- Axle for a toy gorilla's hand. It joins two tyred wheels to a ratchet gear on the other side of the arm, so that all turn together.
- Datum: the gear's inner face. The gear fills 0 to 7.8 mm, with a recess 0.8 mm deep and 13 mm across in that face. The arm fills 8.0 to 15.8 mm, with a round 4.9 mm hole in which the axle turns, widened to 6.2 mm for the first 0.8 mm at each end. The wheels fill 16.0 to 23.8 mm.
- Gear and wheels have cross holes, 4.8 mm across and 1.8 mm in the arms.
- Leave 8 mm free outside the wheels, for one more piece that the child may add.
- The axle must not pull out through the gear.
- Load: at worst the robot's whole weight, 3.4 N, on one hand, and 51 N·mm of twist as the locked tyre slips.
- 120,000 a year; pushed in by hand.

The stack is 23.8 mm long and 8 mm must stay free, so the axle is 31.8 mm, four studs long.

It has a cross section 4.7 mm over the tips with 1.85 mm arms. The arms are 0.05 mm tight in gear and wheels, which carries the twist and holds them in place. The tips are rounded to the 4.7 mm circle, so the same section runs in the arm's round 4.9 mm hole without a sleeve. Acetal slides well there and moulds in two plain halves.

At the inner end a stop, 6.2 mm across and 0.8 mm thick, sinks flush into the gear's recess. It is too big for the gear's cross hole, so the axle can't be drawn through.

The wheels' middle overhangs the bearing part of the hole by about 5 mm. 3.4 N × 5 mm on a section modulus of 6.9 mm³, with the tips rounded, is 2.5 MPa. The twist adds about 6 MPa in shear. Both are small. The other end is chamfered 0.4 mm for easy entry.

CAD program (OpenSCAD, mm):

```openscad
// Stop axle, along z toward the wheels. The origin is at its mid-length, 15.9 mm out from the gear's inner face.

$fn = 96;

PITCH = 8.0;
PLAY = 0.1;                 // off each side of a brick
AXLE = [4.7, 1.85];         // cross axle of the common brick system: across, arm
AXLE_STOP = [6.2, 0.8];
LEAD_IN = 0.4;

function length(studs) = studs * PITCH - 2 * PLAY;

module cross(across, arm) {
    square([across, arm], center = true);
    square([arm, across], center = true);
}

module axle(n) {
    r = AXLE[0] / 2;
    h = length(n) / 2;
    intersection() {
        rotate_extrude()
            polygon([
                [0, -h], [r - LEAD_IN, -h], [r, -h + LEAD_IN],
                [r, h - LEAD_IN], [r - LEAD_IN, h], [0, h]
            ]);
        linear_extrude(2 * n * PITCH, center = true)
            cross(PITCH, AXLE[1]);
    }
}

union() {
    axle(4);
    translate([0, 0, -length(4) / 2])
        cylinder(h = AXLE_STOP[1], r = AXLE_STOP[0] / 2);
}
```
